An upright strip stands on each side of a delivery robot's sliding door. It guides the door's edge and holds the front of the side cover. One part should serve both sides: 6,000 a year.

The datum is a vertical axis through 3.4 mm holes in a floor and a top plate, 691 mm apart. A 15 mm spacer lies against each plate.

- Door hook: its neck lies 1.0 to 3.4 mm outward of the axis. Its head reaches 2.0 mm inward, and lies 5.4 to 8.4 mm ahead. It is 26 mm long, enters from above before the top plate goes on, and slides 328 mm.
- The hook pulls forward with 25 N when someone tugs the door.
- Side cover: a tongue 5.8 to 8.3 mm outward, whose tip lies 6.5 mm ahead. The cover's outer face lies 11 mm outward, and the strip is flush with it.
- A moving door arm passes 7 mm inward of the axis.
- Visible, and touched by guests.

Every feature runs the full height, so this is an extrusion, 6063-T6, sawn to the 661 mm left between the spacers and powder coated.

The section is 15 × 15 mm. A track in its front has a mouth 3.7 mm wide for the hook's neck, and a 6.7 mm wide room behind it. The inner lip covers the hook's head by 2.4 mm. It is 2.2 mm thick, and 25 N bends it with only about 4 MPa (25 × 3 ÷ 21 mm³). The 1.4 mm wall that carries the lip is weaker: it sees about 11 MPa (25 × 3.7 ÷ 8.5 mm³), still far below the 170 MPa at which 6063-T6 yields. The track is open at the ends, so the hook can enter from above.

A groove in the rear, 2.9 mm wide, takes the 2.5 mm tongue with 0.2 mm on each side. The wall outside it is flush with the cover.

A 2.5 mm port runs along the datum axis and is tapped M3, 10 mm deep, at both ends. As the ends are alike, the strip is turned end for end to serve the other side.

The part in FreeCAD (millimetres):

```python
"""Edge trim. The pale strip beside the doors. Its rear groove takes the side skin's tongue, and its front track the upper door's shoe; its screw port lies on the z axis."""

import FreeCAD as App
import Part
from FreeCAD import Vector
import math

Z = Vector(0, 0, 1)
SKIN_Z = (242, 903)
TRIM_PORT = (199, -161)


def outline(*points):
    """A closed outline; the third number rounds that corner."""
    corners = []
    for i, (px, py, radius) in enumerate(points):
        before, after = points[i - 1], points[(i + 1) % len(points)]
        corner = Vector(px, py, 0)
        u = (Vector(before[0], before[1], 0) - corner).normalize()
        v = (Vector(after[0], after[1], 0) - corner).normalize()
        half = u.getAngle(v) / 2
        reach = radius / math.tan(half)
        middle = corner + (u + v).normalize() * (radius / math.sin(half) - radius)
        corners.append((corner + u * reach, middle, corner + v * reach))
    edges = []
    for i, (start, middle, end) in enumerate(corners):
        edges.append(Part.Arc(start, middle, end).toShape())
        edges.append(Part.LineSegment(end, corners[(i + 1) % len(corners)][0]).toShape())
    return Part.Face(Part.Wire(edges))


x, y = TRIM_PORT
track = [(199.4, -172, 0.5), (199.4, -169.8, 0.5), (196.4, -169.8, 0.4), (196.4, -165.9, 0.4), (203.1, -165.9, 0.4), (203.1, -172, 0.5)]
points = [(195, -172, 0.5), *track, (210, -172, 1), (210, -164.2, 0.5), (207.5, -164.2, 0.5), (207.5, -169, 0.5), (204.6, -169, 0.5), (204.6, -161, 0.5),
          (202.5, -157, 1), (195, -157, 1)]
length = SKIN_Z[1] - SKIN_Z[0]

profile = outline(*points).translated(Vector(-x, -y, 0))
trim = profile.extrude(Z * length)
trim = trim.cut(Part.makeCylinder(2.5 / 2, length))
trim = trim.cut(Part.makeCylinder(3 / 2, 10))
trim = trim.cut(Part.makeCylinder(3 / 2, 10, Vector(0, 0, length - 10)))

result = trim
Part.show(result)
```
